On the side of a robot's elbow is a service window, 94 mm wide and 80 mm high with 10 mm corner radii, through which fitters reach a motor and its plugs. Design what closes it. The milled face round the window extends 67 mm to each side of its centre and 53 mm above and below. Four M4 threads are at ±58 by ±44 mm. The elbow is carried at the end of a moving arm in a dusty hall, and 800 are built a year.

The elbow's weight loads the shoulder drive, so the cover is aluminium sheet, 5052, 2 mm thick, laser cut and painted, with a foam gasket under it.

At 130 x 104 mm it stays inside the milled face by 2 mm at the sides and 1 mm above and below. It laps the window by 18 mm at the sides and 12 mm above and below, a broad land for the foam. The corners have a 5 mm radius so that no sharp point is left at the arm's edge.

The four Ø4.5 holes lie out near the corners, so the window stays clear to its full width. The longest edge between screws is 116 mm; with no pressure behind it, 2 mm sheet bridges that.

CAD program (CadQuery, mm):

```python
"""Elbow side cover."""

import cadquery as cq

CLEAR = {3: 3.4, 4: 4.5, 5: 5.5, 6: 6.6, 8: 9}


def both(v):
    return (-v, v)


SHEET = 2
SIDE_SPOTS = [(x, y) for x in both(58) for y in both(44)]
SIDE_COVER = (130, 104)


result = (
    cq.Workplane("XY")
    .box(*SIDE_COVER, SHEET, centered=(True, True, False))
    .edges("|Z")
    .fillet(5)
    .faces(">Z")
    .workplane(origin=(0, 0, SHEET))
    .pushPoints(SIDE_SPOTS)
    .hole(CLEAR[4])
)
```
